A dust bag sits in a chamber that this lid closes, and the blower below may pull 10 kPa when the bag is full. The chamber's outline is an oval of 271.5 x 163.5 mm; measure from its centre, on the rim's top face. Two 3 mm hinge pins lie on an axis 85.8 mm behind and 0.3 mm above, and the shell's own knuckles fill 4 to 24 mm on each side of the middle. A foam seal, 4 mm thick and 8 mm wide, lies on the rim with its outer edge 14 mm inside the outline. A 6 x 2 mm magnet in the rim at (45, -71) must find a partner. The lid is opened by hand, from a finger recess in the shell's front edge that is 62 mm wide, 8.5 mm deep and reaches 10 mm in under the lid. It must stop by itself at 100 degrees. Yearly need: 60,000.

Suction pulls this lid shut, so stiffness matters more than a latch. It is a shallow ABS moulding, 7.2 mm high with a 3 mm top. A plain 3 mm strip over the 127 mm between the seal lines would sag about 6.7 mm at 10 kPa. Six ribs, 1.8 mm wide and 4.2 mm deep at 30 mm spacing, bring that to about 2.7 mm, with 19 MPa at their tips.

A narrow rib runs round above the middle of the foam and presses it from 4 to 2.8 mm. One magnet sits flush in a boss opposite the rim's.

The two knuckles start 24.3 mm from the middle, just outside the shell's. Each has a tail reaching 8 mm behind the pin, which meets the shell's wall at 100 degrees and serves as the stop. Slides form the pin holes.

The part in CadQuery (millimetres):

```python
"""Dock lid. The brief's datum, the oval's centre on the rim's top face, lies at (0, 192, 319.5) here; y points to the rear and z up."""

import math
import cadquery as cq

DRAFT = 0.6
LEAN = math.tan(math.radians(DRAFT))
DOCK_Y, OVAL_A, OVAL_B, OVAL_R, OVAL_Z = 192.0, 134.5, 80.5, 75.5, 200.0  # the oval's sizes hold at the height OVAL_Z
DOCK_WALL = 3.0
LID_Z = 319.5
DOCK_H = 327.0
HINGE_Y, HINGE_Z, KNUCKLE_D, KNUCKLES, LID_OPEN = 277.8, 319.8, 7.0, (4.0, 24.0, 44.0), 100.0
MAGNET, MAGNET_AT, LID_RIBS = (6.0, 2.0), (45.0, 121.0), (-75, -45, -15, 15, 45, 75)
CEILING = DOCK_H - DOCK_WALL


def oval(z, inset=0.0):
    """The lid's plan, drawn at height z: two round ends, and a flat arc in front and behind."""
    grow, end_x = (LID_Z - OVAL_Z) * LEAN - inset, OVAL_A - OVAL_R
    flat_r = (end_x**2 + OVAL_B**2 - OVAL_R**2) / (2 * (OVAL_B - OVAL_R))
    turn = math.atan2(flat_r - OVAL_B, end_x)
    a, b = OVAL_A + grow, OVAL_B + grow
    x, y = end_x + (OVAL_R + grow) * math.cos(turn), (OVAL_R + grow) * math.sin(turn)
    return (
        cq.Workplane("XY", origin=(0, DOCK_Y, z))
        .moveTo(x, -y)
        .threePointArc((a, 0), (x, y))
        .threePointArc((0, b), (-x, y))
        .threePointArc((-a, 0), (-x, -y))
        .threePointArc((0, -b), (x, -y))
        .close()
        .val()
    )


def drafted_oval(inset, start, end):
    """The oval pulled from start to end, narrowing by the draft."""
    narrowed = inset + abs(end - start) * LEAN
    return cq.Workplane(obj=cq.Solid.makeLoft([oval(start, inset), oval(end, narrowed)], True))


def ceiling_plane(x, y):
    """A plane on the lid's ceiling that faces down."""
    return cq.Workplane(cq.Plane(origin=(x, y, CEILING), xDir=(1, 0, 0), normal=(0, 0, -1)))


reach, swing, root = 8.0, math.radians(LID_OPEN), DOCK_Y + OVAL_B - 1.6
wall_y = DOCK_Y + OVAL_B + (HINGE_Z - reach - OVAL_Z) * LEAN - 0.67
heel = (HINGE_Y - wall_y + reach * math.cos(swing)) / math.sin(swing)  # the tails meet the shell when the lid is open

lid = drafted_oval(0, HINGE_Z, DOCK_H).faces(">Z").edges().fillet(1.2)
lid = lid.cut(drafted_oval(DOCK_WALL, HINGE_Z, CEILING))

# rib that presses the seal
seal_z = LID_Z + 2.8
seal_rib = cq.Solid.extrudeLinear(oval(seal_z, 17.4), [oval(seal_z, 18.6)], cq.Vector(0, 0, CEILING - seal_z))
lid = lid.union(cq.Workplane(obj=seal_rib))

# against the vacuum
ribs = (
    ceiling_plane(0, DOCK_Y)
    .pushPoints([(x, 0) for x in LID_RIBS])
    .rect(1.8, 200)
    .extrude(CEILING - HINGE_Z, taper=DRAFT)
    .intersect(drafted_oval(23, CEILING, HINGE_Z))
)
lid = lid.union(ribs)

boss = ceiling_plane(*MAGNET_AT).circle((MAGNET[0] + 2.8) / 2).extrude(CEILING - HINGE_Z, taper=DRAFT)
magnet = cq.Workplane("XY", origin=(*MAGNET_AT, HINGE_Z)).circle((MAGNET[0] + 0.15) / 2).extrude(MAGNET[1])
lid = lid.union(boss).cut(magnet)

knuckle_x = KNUCKLES[1] + 0.3
knuckle_w = KNUCKLES[2] - knuckle_x
knuckle = (
    cq.Workplane("YZ", origin=(knuckle_x, 0, 0))
    .moveTo(HINGE_Y, HINGE_Z)
    .circle(KNUCKLE_D / 2)
    .extrude(knuckle_w)
    .polyline([(root, HINGE_Z), (HINGE_Y, HINGE_Z), (HINGE_Y, HINGE_Z + 3), (root, HINGE_Z + 5.4)])
    .close()
    .extrude(knuckle_w)
    .moveTo(HINGE_Y, HINGE_Z - heel)
    .rect(reach, heel, centered=False)
    .extrude(knuckle_w)
)
lid = lid.union(knuckle).union(knuckle.mirror("YZ"))

pin = cq.Workplane("YZ").moveTo(HINGE_Y, HINGE_Z).circle(3.25 / 2).extrude(50, both=True)
result = lid.cut(pin)
```
